- Stiffens the thin edge of a steel cabinet where a door hangs. Two per robot, at mirrored places; 120 a year.
- Datum: wall's inner face y = 0, inward positive; x = 0 at the wall's folded return, away from the door positive; z = 0 on the floor foot.
- The wall and its return are 1.2 mm stainless; the return reaches y = 23.8.
- Hinge nut plates lie on the wall at x = 3 to 21, 5 mm thick, 90 mm high, centred at z = 227 and 736.
- Foot and roof are 1,045.8 mm apart. The roof's 1.2 mm rim hangs 17 mm down along the wall.
- The door pulls one hinge outward and pushes the other inward, 120 N each.
- The door's earth strap needs an M4 fixing at x = 14, z = 523.
- Shelves pass at y = 26.8, and their ledges end at x = 31.8.

An open 1.2 mm edge twists easily. The wall and its return already form two sides of a box, so this part supplies the other two: one angle of 1.5 mm 304, laser-cut, bent once and welded in.

Its legs are 28.8 and 23.8 mm. They close a box about 30 × 25 mm outside, which clears the nut plates, and the long leg ends flush with the return.

The hinge forces make a couple of 120 × 509 = 61 N·m, held by 58 N at foot and roof. The largest moment, at the upper hinge, is 58 × 310 = 18 N·m. On roughly 1,100 mm³ of box section that is 16 MPa.

The angle runs the full 1,045.8 mm, so the load reaches foot and roof directly. A notch, 4 × 18 mm, clears the roof's rim. I cut it at both ends, so the same piece turned over fits the other door. A 5.4 mm hole at mid-height takes a clinch nut for the earth strap, and stays in place either way up.

The model, in build123d:

```python
"""Jamb.

The origin is not the brief's datum: x = 0 lies 6.8 mm from the wall's return, positive towards the door;
y = 0 is the long leg's outer face, positive towards the wall; z = 0 is at mid-height.
"""

from functools import cache
from build123d import *

Y = Vector(0, 1, 0)
Z = Vector(0, 0, 1)
ENDS = (-1, 1)  # lower then upper
CLINCH_HOLE = 5.4
ROOF_Z = 1600
CABINET_Z = 535
SKIN_T = 1.2
SILL_H = 12
ROOF_RIM = 18
PAN_TOP = CABINET_Z + SILL_H
ROOF_UNDER = ROOF_Z - SKIN_T
HINGE_X = 9
DOOR_GAP = 2
HINGE_RETURN = 25
JAMB_T = 1.5
JAMB_X = -22
EARTH_X = -7
JAMB_FOOT = (58, 130, 6)
JAMB_Z = PAN_TOP + JAMB_FOOT[2]


def toward(at, way, x=None):
    """A place at a point, with its z along the way."""
    return Plane(origin=at, x_dir=x, z_dir=way).location


def block(x0, x1, y0, y1, z0, z1, mode=Mode.ADD):
    with Locations(((x0 + x1) / 2, (y0 + y1) / 2, (z0 + z1) / 2)):
        Box(abs(x1 - x0), abs(y1 - y0), abs(z1 - z0), mode=mode)


def bosses(spots, way, d, length, mode=Mode.ADD):
    with Locations(*[toward(Vector(spot), way) for spot in spots]):
        Cylinder(d / 2, length, align=(Align.CENTER, Align.CENTER, Align.MIN), mode=mode)


def holes(spots, way, d, depth):
    bosses(spots, way, d, depth, Mode.SUBTRACT)


def folded(plane, line, t, r=None):
    """The section of a sheet that lies on the left of a square-cornered line, bent with inner radius r (one thickness if left out)."""
    r, points = r or t, [Vector(point) for point in line]
    lefts = [Z.cross((b - a).normalized()) for a, b in zip(points, points[1:])]
    others = [points[0] + lefts[0] * t, *[p + (a + b) * t for p, a, b in zip(points[1:], lefts, lefts[1:])], points[-1] + lefts[-1] * t]
    with BuildSketch(plane) as section:
        Polygon(*points, *reversed(others), align=None)
        for point, other, a, b in zip(points[1:], others[1:], lefts, lefts[1:]):
            inner, outer = (other, point) if a.cross(b).Z > 0 else (point, other)
            fillet(section.vertices().sort_by_distance(inner)[0], r)
            fillet(section.vertices().sort_by_distance(outer)[0], r + t)
    return section.sketch


@cache
def make_jamb():
    half, deep = (ROOF_UNDER - JAMB_Z) / 2, HINGE_RETURN - SKIN_T
    with BuildPart() as part:
        extrude(folded(Plane.XY, [(JAMB_X, deep), (JAMB_X, 0), (HINGE_X - DOOR_GAP / 2 - SKIN_T, 0)], JAMB_T), half, both=True)
        for e in ENDS:  # clears the roof's rim, either way up
            block(JAMB_X, JAMB_X + JAMB_T, deep - 4, deep, e * half, e * (half - ROOF_RIM), Mode.SUBTRACT)
        holes([(EARTH_X, 0, 0)], Y, CLINCH_HOLE, JAMB_T)
    return part.part


result = make_jamb()
```
